Ninety-two of these, bonded face to face, make the 32.2 mm long core of a ten-pole servo rotor: 1.84 million a year.

What it has to do:
- Sit on a shaft seat of 20.05 mm and pass on 6 Nm.
- Carry ten magnets, each 9.4 mm wide and 3.2 mm thick in the middle, with a flat inner face. Their outsides lie on radius 19.7 mm, one every 36°.
- Hold each magnet in its place round the circle while glue sets and a bandage is wound over it.
- Lead the flux from each magnet to its two neighbours, about 0.13 mWb each way.
- Keep losses from the stator's changing field low, and inertia too.
- Run true to the shaft at 6,000 rpm, with 0.5 mm of air outside the bandage.

32.2 mm over 92 pieces makes each 0.35 mm thick: varnished electrical steel M270-35A, stamped in a progressive die.

The outline has ten flats at 16.5 mm from the centre, which is 19.7 less the magnet's 3.2 mm. Ribs 0.8 mm high stand between the flats and leave 9.5 mm for a 9.4 mm magnet. They place it and give the glue an edge, but stay well below its outside, so they short little flux.

The bore is 20 mm, a press fit on the shaft. Ten holes of 2.4 mm at radius 13.2 lighten the core. They lie under the middle of each magnet, where the flux parts to left and right and the iron has least to carry. Between magnets the section from bore to edge stays whole.

Bore and outline are cut in the same stroke. Their concentricity then comes from the tool and not from the strip's feed, which protects the 0.5 mm gap.

The model, in build123d:

```python
"""Rotor lamination."""

import math
from build123d import *

sheet_t = 0.35  # thin sheet, as the stator's twelve teeth pass at 1200 Hz at top speed
poles = 10
seat_d = 20
core_flat = 16.5
magnet_w = 9.4
rib_h = 0.8
light_r, light_d = 13.2, 2.4


def polar(radius, degrees):
    return radius * math.cos(math.radians(degrees)), radius * math.sin(math.radians(degrees))


def outline(corners):
    """A face through corners (x, y) or (x, y, radius)."""
    with BuildSketch() as face:
        Polygon(*[c[:2] for c in corners], align=None)
        for radius in sorted({c[2] for c in corners if len(c) > 2 and c[2]}):
            wanted = [Vector(*c[:2]) for c in corners if c[2:] == (radius,)]
            fillet([v for v in face.vertices() if any((v.center() - w).length < 1e-5 for w in wanted)], radius)
    return face.sketch


def rotor_corners():
    x = magnet_w / 2 + 0.05
    pocket = [(x, core_flat + rib_h), (x, core_flat), (-x, core_flat), (-x, core_flat + rib_h)]
    return [polar(math.hypot(px, py), math.degrees(math.atan2(py, px)) + k * 360 / poles) for k in range(poles) for px, py in pocket]


with BuildPart() as lamination:
    with BuildSketch():
        add(outline(rotor_corners()))
        Circle(seat_d / 2, mode=Mode.SUBTRACT)
        with PolarLocations(light_r, poles, 90):
            Circle(light_d / 2, mode=Mode.SUBTRACT)
    extrude(amount=sheet_t)

result = lamination.part
```
